- Covers the live underside of a quadcopter's main circuit board and carries its gripper.
- Datum: board centre, nose at -y. Battery voltage is present from y = -72 to the tail at y = 103.
- The body above is 56 mm wide and the board 60 mm; battery voltage keeps within the 56 mm and within corner radii of 10 mm. M3 screws pass up through board and cover at (±19.5, 99), (±23.5, -42) and (±23.5, 24).
- Screw heads and solder joints stand up to 2.1 mm below the board.
- A camera looks down at (0, -39) through a 9 x 9 mm opening in the board. Its lens housing, 8 x 8 mm, stands 2.8 mm below the board.
- Gripper: four M3 screws at (±10, ±10), entering 3 mm from below and pulling down with 10 N in all.
- Only 26 mm lies between board and floor, and loads hang there, so keep it shallow.
- 200 a year.

The cover must insulate, stay shallow and hold 10 N. It is a PETG print, 175 x 56 mm and 3 mm deep, laid on its flat outer face so that ribs and bosses rise without support.

A 0.8 mm floor leaves 2.2 mm inside, just enough for the tallest screw heads. A 2 mm rim closes the edge. Bosses of 8 mm meet the board at all ten screw places, six with 3.4 mm holes for the body's screws and four with 4 mm holes for 3 mm long threaded inserts.

Ribs 1.3 mm wide cross the cover at y = ±10, straight through the gripper's bosses, and carry its pull to the rim. Each boss pulls with 2.5 N, 17 mm from the rim. On a bare rib that is 2.5 × 17 / (1.3 × 3² / 6) = 22 MPa, with about 19 MPa in the rim, which spans 66 mm between screws. The floor lowers both. A 9 x 9 mm window serves the camera.

CAD program (CadQuery, mm):

```python
"""Belly cover."""

import cadquery as cq

SIDES = (1, -1)
CORNERS = ((1, -1), (-1, -1), (-1, 1), (1, 1))  # signs of x and y: front left, front right, rear right, rear left
M3_CLEAR = 3.4
INSERT_D = 4
BOSS_D = 8
HULL_W = 56
HULL_L = 206
HULL_R = 10
TAIL_Y = HULL_L / 2
BOSS_X, FRONT_BOSS_Y, REAR_BOSS_Y = 23.5, -42, 24
END_SCREW_X = 19.5
END_SCREW_Y = 99
END_SCREWS = [(sx * END_SCREW_X, sy * END_SCREW_Y) for sx, sy in CORNERS]
COVER_SCREWS = END_SCREWS[2:] + [(s * BOSS_X, y) for y in (FRONT_BOSS_Y, REAR_BOSS_Y) for s in SIDES]
DOWN_Y = -39
DOWN_WINDOW = (9, 9)
GRIPPER_PITCH = 20  # the 20 mm stack pattern, M3
GRIPPER_SCREWS = [(sx * GRIPPER_PITCH / 2, sy * GRIPPER_PITCH / 2) for sx, sy in CORNERS]
COVER_FRONT, COVER_H, COVER_FLOOR, COVER_RIM, COVER_RIB = -72, 3, 0.8, 2, 1.3
COVER_RIB_X, COVER_RIB_Y = 7, (-GRIPPER_PITCH / 2, GRIPPER_PITCH / 2, 40, 70)

length, middle = TAIL_Y - COVER_FRONT, (TAIL_Y + COVER_FRONT) / 2
cover = (
    cq.Workplane("XY", origin=(0, middle, 0))
    .rect(HULL_W, length)
    .extrude(COVER_H)
    .edges("|Z")
    .fillet(HULL_R)
)

# the room for solder joints and screw heads, less ribs and bosses
floor = cq.Workplane("XY", origin=(0, 0, COVER_FLOOR))
cross_ribs = floor.pushPoints([(0, y) for y in COVER_RIB_Y]).rect(HULL_W, COVER_RIB).extrude(COVER_H)
long_ribs = (
    floor.pushPoints([(s * COVER_RIB_X, (COVER_RIB_Y[-1] + COVER_FRONT) / 2) for s in SIDES])
    .rect(COVER_RIB, COVER_RIB_Y[-1] - COVER_FRONT)
    .extrude(COVER_H)
)
bosses = floor.pushPoints(COVER_SCREWS + GRIPPER_SCREWS).circle(BOSS_D / 2).extrude(COVER_H)
room = (
    cq.Workplane("XY", origin=(0, middle, COVER_FLOOR))
    .rect(HULL_W - 2 * COVER_RIM, length - 2 * COVER_RIM)
    .extrude(COVER_H)
    .edges("|Z")
    .fillet(HULL_R - COVER_RIM)
    .cut(cross_ribs)
    .cut(long_ribs)
    .cut(bosses)
)

window = (
    cq.Workplane("XY", origin=(0, DOWN_Y, 0))
    .rect(*DOWN_WINDOW)
    .extrude(COVER_H)
    .edges("|Z")
    .fillet(1)
)
screw_holes = cq.Workplane("XY").pushPoints(COVER_SCREWS).circle(M3_CLEAR / 2).extrude(COVER_H)
insert_holes = cq.Workplane("XY").pushPoints(GRIPPER_SCREWS).circle(INSERT_D / 2).extrude(COVER_H)

result = cover.cut(room).cut(window).cut(screw_holes).cut(insert_holes)
```
